- First joint piece of a robot finger: it spreads sideways and carries the bending pivot.
- Datum: the spread axis, y, at mid height of an 18 mm gap between two plates. z points along the finger.
- It turns ±20 degrees on a fixed 3 mm pin through the gap.
- The next link has a tongue 8 mm wide and 5.7 in radius, bending 0 to 90 degrees about a 3 mm pin at z = 15.
- Two bending tendons, two 0.8 mm strands each, come from behind at y = 0 and 5.5 and pass on to the finger. Here each strand runs in a PTFE tube, 1.5 mm outside, with flared ends. The pulling strand has 112 N rated, 333 peak.
- A third tendon, near y = -3.5, works the spread with 0.7 N m rated. Both its ends finish here and must be adjustable.
- Neighbouring fingers stand 21 mm away and spread together.
- Dry indoors; 160 a year.

The bending tendons must not turn the finger sideways. I guide their strands at x = ±2.9 mm and let the two pulling strands pass on opposite sides of the spread pin, so equal pulls cancel. On the same side they would turn it with 2 x 112 x 2.9 = 0.65 N m, nearly all of the spread drive's 0.7. Slots in the heel let the guides start abreast of the pin, which keeps those levers as the knuckle turns.

The body is 17.8 mm high, 0.1 mm free at each plate. A fork with an 8.2 mm gap and two 2.9 mm ears takes the tongue. Its pivot hole is 2.99 mm for a press fit; the spread hole is 3.03 mm to run.

The spread tendon lies on the flanks and ends in two hollow M3 set screws in one cross hole. They face the next finger, whose flank is only 21 - 2 x 5.7 = 9.6 mm away, so a straight driver can't reach them between two fingers. One screw takes up the slack of both strands: tighten the one on the open side before the next finger goes on. To tighten it later between two fingers, one neighbour must come off first. Holes in three directions and thin ears call for milled 7075.

The part in CadQuery (millimetres):

```python
"""Knuckle. The spread tendon's strands lie on its flanks and end in two adjusters in a cross hole; the four strands of the two bending tendons pass beside its pin."""

import cadquery as cq

BOTH = LEFT, RIGHT = 1, -1
KNUCKLE = 15
FINGER_Y = 10
LINK_R = 5.7
LINK_W = 14
FORK_GAP = 8.2
FORK_CORNER = 2.1
PIN_D = 3
TENDON_HOLE = 1.6
GUIDE_X = 2.9
GUIDE_Z = 4.5
GUIDE_SLOT = 2.6  # in the knuckle's heel, so that the guides begin abreast of the spread pin and keep their levers as it turns
ADJUSTER_M = 3
SPREAD_Y, SPREAD_Z, SPREAD_LUG = -5.5, 3.9, (-3, 6.3)  # the spread tendon's anchor, and the corner (y, z) of its lug
KNUCKLE_H = 17.8
SPOOLS = {"Low": (99, 5.5), "Middle": (82, 9), "High": (65, 14.5)}  # where each tendon's spool stands along the hand (not from this part's datum), and the tendon's height over the lower plate
PALM_Y = 1


def symmetric(half):
    """Corners of one side, followed by their mirror image."""
    return [*half, *((-u, v) for u, v in half[::-1])]


def block(x0, x1, y0, y1, z0, z1):
    """A box between limits."""
    return cq.Workplane("XY", origin=((x0 + x1) / 2, (y0 + y1) / 2, (z0 + z1) / 2)).box(abs(x1 - x0), abs(y1 - y0), abs(z1 - z0))


lug_y, lug_z = SPREAD_LUG
knuckle = (
    cq.Workplane("XZ")
    .polyline(symmetric([(LINK_R, -LINK_R), (LINK_R, 1), (LINK_W / 2, GUIDE_Z - 1), (LINK_W / 2, GUIDE_Z)]))
    .close()
    .extrude(KNUCKLE_H / 2, both=True)
    .edges("|Y")
    .edges("<Z")
    .fillet(LINK_R - 0.2)
)
ears = (
    cq.Workplane("YZ")
    .moveTo(-LINK_R, GUIDE_Z)
    .lineTo(LINK_R, GUIDE_Z)
    .lineTo(LINK_R, KNUCKLE)
    .threePointArc((0, KNUCKLE + LINK_R), (-LINK_R, KNUCKLE))
    .close()
    .extrude(LINK_W / 2, both=True)
)
knuckle = knuckle.union(ears).union(block(-LINK_R, LINK_R, -KNUCKLE_H / 2, lug_y, GUIDE_Z, lug_z))

# The slot between the two ears, deeper beside the lug
knuckle = knuckle.cut(
    block(-FORK_GAP / 2, FORK_GAP / 2, -KNUCKLE_H, KNUCKLE_H, lug_z, 2 * KNUCKLE - lug_z).edges("|Y").fillet(FORK_CORNER)
)
knuckle = knuckle.cut(
    block(-FORK_GAP / 2, FORK_GAP / 2, lug_y, lug_y + KNUCKLE_H, GUIDE_Z, 2 * KNUCKLE).edges("|Y").fillet(FORK_CORNER)
)
for s in BOTH:
    knuckle = knuckle.cut(
        block(s * LINK_R, 2 * s * LINK_R, -KNUCKLE_H, lug_y, -LINK_R, lug_z).edges("|X").fillet(FORK_CORNER)
    )

# Adjusters, pivot and spread pin
knuckle = knuckle.cut(cq.Workplane("YZ").moveTo(SPREAD_Y, SPREAD_Z).circle(ADJUSTER_M / 2).extrude(LINK_W, both=True))
knuckle = knuckle.cut(cq.Workplane("YZ").moveTo(0, KNUCKLE).circle((PIN_D - 0.01) / 2).extrude(LINK_W, both=True))
knuckle = knuckle.cut(cq.Workplane("XZ").circle((PIN_D + 0.03) / 2).extrude(KNUCKLE_H / 2, both=True))

# Tendon guides
levels = [PALM_Y + SPOOLS[row][1] - FINGER_Y for row in ("Middle", "High")]
knuckle = knuckle.cut(
    cq.Workplane("XY", origin=(0, 0, GUIDE_Z + FORK_CORNER))
    .pushPoints([(s * GUIDE_X, y) for s in BOTH for y in levels])
    .circle(TENDON_HOLE / 2)
    .extrude(-KNUCKLE)
)
knuckle = knuckle.cut(
    cq.Workplane("YZ")
    .pushPoints([(y, -(KNUCKLE + GUIDE_SLOT / 2) / 2) for y in levels])
    .slot2D(KNUCKLE + GUIDE_SLOT / 2, GUIDE_SLOT, 90)
    .extrude(LINK_W, both=True)
)

result = knuckle
```
